Could you do the nozzle for our chocolate-drawing head? It lays lines about 2 mm wide from melted chocolate at 3 bar and 45 °C.

It screws upward into an M10 × 1 port, 12 mm deep with a flat floor, in a valve body of 316. The thread is 10 mm deep, with a plain 9 mm bore from there to the floor; a 5 mm passage opens in the middle of the floor. An O-ring, 5.5 mm inside and 1.5 thick, lies on the floor around the passage and has to keep product out of the thread. Two dome nuts nearby hang 10 mm below the port's face, so the tip must be clearly lower, but no more than 20 mm below.

It is unscrewed and washed every day, with a spanner. Ten a year, plus spares.

Food contact settles 316, and hexagon bar of 14 mm gives the spanner flats for nothing, so the nozzle is turned from that. The port is 316 too, and the two can gall and seize when they are screwed together dry, so the thread needs a little food-grade grease after every wash.

Tightening stops when the hexagon meets the port's face. The shoulder inside is then 1.2 mm from the floor, so the 1.5 mm ring is always squeezed by 20 %, however hard someone pulls. A 5.5 mm nose passes through the ring and holds it in place, 0.1 mm short of the floor.

The tip ends 18 mm below the face, 8 mm clear of the nuts, and tapers from 6 to 3 mm so that the line stays visible and little chocolate clings.

The outlet is 1.5 mm, a little under the line's width, as the strand spreads when it lands; that needs a trial with real chocolate. A 3 mm bore feeds it from above, so only the last 8 mm or so are narrow. That keeps the pressure loss down and is easy to clear with a wire.

CAD program (build123d, mm):

```python
"""Nozzle."""

import math
from typing import NamedTuple
from build123d import *

NOZZLE_L = 18
PORT_M, PORT_PITCH, PORT_L, PORT_THREAD, PORT_AF = 10, 1, 12, 10, 14
PORT_RING, PORT_GAP = (5.5, 1.5), 1.2  # a ring on each port's floor keeps the product from the thread; the hexagon stops on metal
Z = Vector(0, 0, 1)
POINT = 1 / math.tan(math.radians(59))  # a drill's point, for each millimetre of radius


def at(origin, z=Z, x=None):
    return Plane(origin=origin, x_dir=x, z_dir=z).location


def polar(r, angle):
    return r * math.cos(math.radians(angle)), r * math.sin(math.radians(angle))


def outline(corners):
    """A face from its corners, (x, y) or (x, y, radius)."""
    points, ends, edges = [Vector(*c[:2]) for c in corners], [], []
    for k, (corner, p) in enumerate(zip(corners, points)):
        a, b = (points[k - 1] - p).normalized(), (points[(k + 1) % len(points)] - p).normalized()
        r, half = corner[2] if len(corner) > 2 else 0, math.radians(a.get_angle(b)) / 2
        ends.append((p + a * (r / math.tan(half)), p + (a + b).normalized() * (r / math.sin(half) - r), p + b * (r / math.tan(half))) if r else (p, None, p))
    for (start, middle, end), (following, _, _) in zip(ends, ends[1:] + ends[:1]):
        if middle is not None:
            edges.append(Edge.make_three_point_arc(start, middle, end))
        if (following - end).length > 1e-5:
            edges.append(Edge.make_line(end, following))
    face = Face(Wire(edges))
    return face if face.normal_at().Z > 0 else -face


def slab(face, plane, start, end, mode=Mode.ADD):
    """Extrudes a face that is drawn in plane, from start to end along the plane's normal."""
    extrude(plane.offset(start) * face, amount=end - start, dir=plane.z_dir, mode=mode)


def spin(profile, mode=Mode.ADD):
    """Revolves a half section of (radius, z) corners about z."""
    revolve(Plane.XZ * outline(profile), Axis.Z, mode=mode)


def hexagon(flats, start, end, mode=Mode.ADD):
    slab(outline([polar(flats / math.sqrt(3), a) for a in range(0, 360, 60)]), Plane.XY, start, end, mode)


def pierce(places, d, reach=30):
    """Round holes along z, through a sheet that lies near z = 0."""
    if places:
        with Locations(*places):
            Cylinder(d / 2, 2 * reach, mode=Mode.SUBTRACT)


class Bore(NamedTuple):
    """A drilled hole; depth is that of its full diameter."""
    at: tuple
    along: Vector
    d: float
    depth: float
    tap: float = 0
    thread: float = 0
    pitch: float = 0
    sink: float = 0
    reamed: bool = False
    flat: bool = False


def drill(holes):
    cutters = []
    for hole in holes:
        r, mouth = hole.d / 2, [(hole.d / 2, 0)]
        if hole.tap:
            mouth = [(hole.tap / 2, 0), (hole.tap / 2, hole.thread), (r, hole.thread)]
        elif hole.sink:
            mouth = [(hole.sink / 2, 0), (r, hole.sink / 2 - r)]
        section = Plane.XZ * outline([(0, -1), (mouth[0][0], -1), *mouth, (r, hole.depth), (0, hole.depth + (0 if hole.flat else r * POINT))])
        cutters.append(at(hole.at, hole.along) * Solid.revolve(section, 360, Axis.Z))
    for cutter in cutters:
        add(cutter, mode=Mode.SUBTRACT)


PORT_RELIEF, PORT_SCREW, PORT_NOSE = (8.4, 1.5), PORT_THREAD - 1.5 * PORT_PITCH, PORT_L - 0.1
PORT_END = [(PORT_M / 2, PORT_SCREW - 0.6), (PORT_M / 2 - 0.6, PORT_SCREW), (PORT_M / 2 - 0.6, PORT_L - PORT_GAP), (PORT_RING[0] / 2, PORT_L - PORT_GAP),
    (PORT_RING[0] / 2, PORT_NOSE)]


def port_stud(hex_l):
    """The hexagon, and what goes into a port along +z: relief, thread, and the nose for the ring."""
    hexagon(PORT_AF, -hex_l, 0)
    spin([(0, 0), (PORT_RELIEF[0] / 2, 0), (PORT_RELIEF[0] / 2, PORT_RELIEF[1]), (PORT_M / 2, PORT_RELIEF[1]), *PORT_END, (0, PORT_NOSE)])


NOZZLE_HEX, NOZZLE_BORES = 4, (3, 1.5)
NOZZLE_TIP = [(1.5, -NOZZLE_L), (3, -NOZZLE_HEX - 4), (3, -NOZZLE_HEX)]
NOZZLE_CORE = Bore((0, 0, PORT_NOSE), -Z, NOZZLE_BORES[0], PORT_NOSE + NOZZLE_HEX + 5)

with BuildPart() as nozzle:
    port_stud(NOZZLE_HEX)
    spin([(0, -NOZZLE_L), *NOZZLE_TIP, (0, -NOZZLE_HEX)])
    pierce([(0, 0)], NOZZLE_BORES[1])
    drill([NOZZLE_CORE])

result = nozzle.part
```
